Design the inner end of a drone's folding arm. Datum: middle of the face that meets the body's hinge block; x outward, z up.

- Hinge: a 6 mm upright pin at (0, 17.5), between ears 20 mm apart and 5.5 thick, with a 6.5 mm radius. Two flanged bushes (7 mm outside, 6 long, 0.5 flange) and a disc spring needing 0.6 mm go between.
- Arm tube: 30 mm outside, from x = 8, held in for 36 mm. A 3 mm dowel enters it at x = 19 from the -y side.
- Lock: an 8 mm swivel nut with a 9.5 mm sunk head, 15 long, upright at (11, -30). Its M5 bolt comes from +x, and swings past -y to -x as the arm folds.
- A blade clip grips a 33 mm round from x = 26 outward. To free the blades it slides in to x = 10.5, with its 21 mm mouth, on the -y side, astride the lock.
- A 22 × 10 mm cable plug, 11.3 mm over its latch, passes through.

Thrust bends the joint with 20 N m; the nut pushes with up to 1,100 N toward the body. Wet. 320 a year.

Tube socket, hinge bore and lock must keep their places to each other, so I mill all three in one piece of 7075-T6.

The clip fixes the outside at 33 mm and the tube fixes the bore at 30.1, with 0.1 mm for adhesive. This leaves a 1.45 mm wall. As a plain ring it carries 20 N m at 20,100 / 1,086 = 19 MPa.

The end wall is 8 mm thick. Its opening is 26 mm high and 20 wide, so the plug passes on edge.

The hinge tongue has a 5.5 mm radius. It reaches 9.45 mm up but only 8.9 down, which leaves the spring's room under the lower bush. Notches above and below clear the ears. They leave only 0.5 mm of the end wall in front of the tube's bore, and break into the wall's opening by up to 1.1 mm.

The nut's lug is 15 mm high, with a 5.5 mm slot for the bolt and a gusset that leads the push into the barrel. The dowel's hole starts in the slot's floor, where the metal is thick enough to hold it.

CAD program (CadQuery, mm):

```python
"""Arm root."""

import math
import cadquery as cq

CUTTER_R = 3.2  # inside corners of milled pieces
GLUE_GAP = 0.1
LEAD_IN = 0.3
PEG_D = 3
PIN_Y = 17.5
EAR_IN = 10
BUSH_D = 7
BUSH_FLANGE_T = 0.5
RUN, PRESS = 0.05, 0.02  # play of a running fit; interference of a pressed one
ROOT_D, ROOT_L, ROOT_END, ROOT_WAY = 33, 44, 8, (26, 20)  # the way lets the arm's plug through
TONGUE_R, TONGUE_X, TONGUE_H = 5.5, 10.5, EAR_IN - BUSH_FLANGE_T - RUN
DISC_ROOM = 0.6
TONGUE_LOW = EAR_IN - BUSH_FLANGE_T - DISC_ROOM
NOTCH = (7.5, 7)
ROOT_DOWEL_X, ROOT_DOWEL_L = 19, 6  # clocks the tube
LUG_H = 15
NUT_AT, NUT_D, NUT_LUG_R, GUSSET_END, LINK_SLOT, LINK_SLOT_Y = (11, -30), 8, 6, (24, -19), 5.5, -19.5
NUT_HEAD_D = 9.5
TUBE_D = 30


def sin(degrees):
    return math.sin(math.radians(degrees))


def cos(degrees):
    return math.cos(math.radians(degrees))


def polar(r, degrees, about=(0, 0)):
    return about[0] + r * cos(degrees), about[1] + r * sin(degrees)


def bearing_of(a, b):
    return math.degrees(math.atan2(b[1] - a[1], b[0] - a[0]))


def rims(part, d, axis=cq.Vector(0, 0, 1)):
    """The first and the last rim of a bore."""
    circles = [e for e in part.edges("%CIRCLE").vals() if abs(2 * e.radius() - d) < 0.001]
    circles.sort(key=lambda e: e.Center().dot(axis))
    return [circles[0], circles[-1]]


def barrel_section(start, end, reach, height):
    """A length of round barrel with a bar to one side, rounded for the cutter where they meet."""
    plane = cq.Workplane("YZ", origin=(start, 0, 0))
    bar = plane.center(reach / 2, 0).rect(abs(reach), height).extrude(end - start)
    return (
        plane.circle(ROOT_D / 2)
        .extrude(end - start)
        .union(bar)
        .edges("|X")
        .filter(lambda e: abs(e.Center().y) < ROOT_D / 2 - 1)
        .fillet(CUTTER_R)
    )


def tangent_point(p, centre, r, side):
    """Where a line from p touches a circle."""
    return polar(r, bearing_of(centre, p) + side * math.degrees(math.acos(r / math.dist(p, centre))), centre)


lug, tongue = (NUT_LUG_R - NUT_AT[1] + 1, LUG_H), (PIN_Y + TONGUE_R + 1, 2 * TONGUE_H)
front = NUT_AT[0] - NUT_LUG_R

plan = (
    cq.Workplane("XY")
    .moveTo(0, GUSSET_END[1])
    .lineTo(front, GUSSET_END[1])
    .lineTo(front, NUT_AT[1])
    .threePointArc(polar(NUT_LUG_R, -90, NUT_AT), tangent_point(GUSSET_END, NUT_AT, NUT_LUG_R, -1))
    .lineTo(*GUSSET_END)
    .lineTo(ROOT_L, GUSSET_END[1])
    .lineTo(ROOT_L, -GUSSET_END[1])
    .lineTo(TONGUE_X, -GUSSET_END[1])
    .lineTo(TONGUE_X, PIN_Y + TONGUE_R)
    .lineTo(0, PIN_Y + TONGUE_R)
    .threePointArc((-TONGUE_R, PIN_Y), (0, PIN_Y - TONGUE_R))
    .close()
    .extrude(ROOT_D, both=True)
    .edges("|Z")
    .edges(cq.selectors.NearestToPointSelector((0, PIN_Y - TONGUE_R, 0)))
    .fillet(CUTTER_R)
)

root = (
    cq.Workplane("YZ")
    .circle(ROOT_D / 2)
    .extrude(ROOT_L)
    .union(barrel_section(front, GUSSET_END[0], -lug[0], lug[1]))
    .union(barrel_section(-TONGUE_R - 1, TONGUE_X, *tongue))
    .intersect(plan)
)

# room for the block's ears
notch = (
    cq.Workplane("XY")
    .center(NOTCH[0] - 10, NOTCH[1] + 10)
    .rect(20, 20)
    .extrude(10)
    .edges("|Z")
    .fillet(CUTTER_R)
)
root = root.cut(notch.translate((0, 0, TONGUE_H))).cut(notch.translate((0, 0, -TONGUE_LOW - 10)))

tube_bore = cq.Workplane("YZ", origin=(ROOT_END, 0, 0)).circle((TUBE_D + GLUE_GAP) / 2).extrude(ROOT_L)
way = cq.Workplane("YZ").slot2D(*ROOT_WAY, 90).extrude(ROOT_END, both=True)
link_slot = cq.Workplane("XY", origin=(0, LINK_SLOT_Y - 10, 0)).box(2 * ROOT_L, 20, LINK_SLOT)
pin_bore = cq.Workplane("XY", origin=(0, PIN_Y, 0)).circle(BUSH_D / 2).extrude(ROOT_D, both=True)
root = root.cut(tube_bore).cut(way).cut(link_slot).cut(pin_bore)

root = (
    root.copyWorkplane(cq.Workplane("XY", origin=(0, 0, LUG_H / 2)))
    .pushPoints([NUT_AT])
    .cskHole(NUT_D, NUT_HEAD_D + RUN, 90)
)

dowel = (
    cq.Workplane("XZ", origin=(ROOT_DOWEL_X, LINK_SLOT_Y, 0))
    .circle((PEG_D - PRESS) / 2)
    .extrude(-ROOT_DOWEL_L)
)
root = root.cut(dowel)

edges = rims(root, BUSH_D) + rims(root, NUT_D)[:1] + rims(root, TUBE_D + GLUE_GAP, cq.Vector(1, 0, 0))[1:]
result = root.newObject(edges).chamfer(LEAD_IN)
```
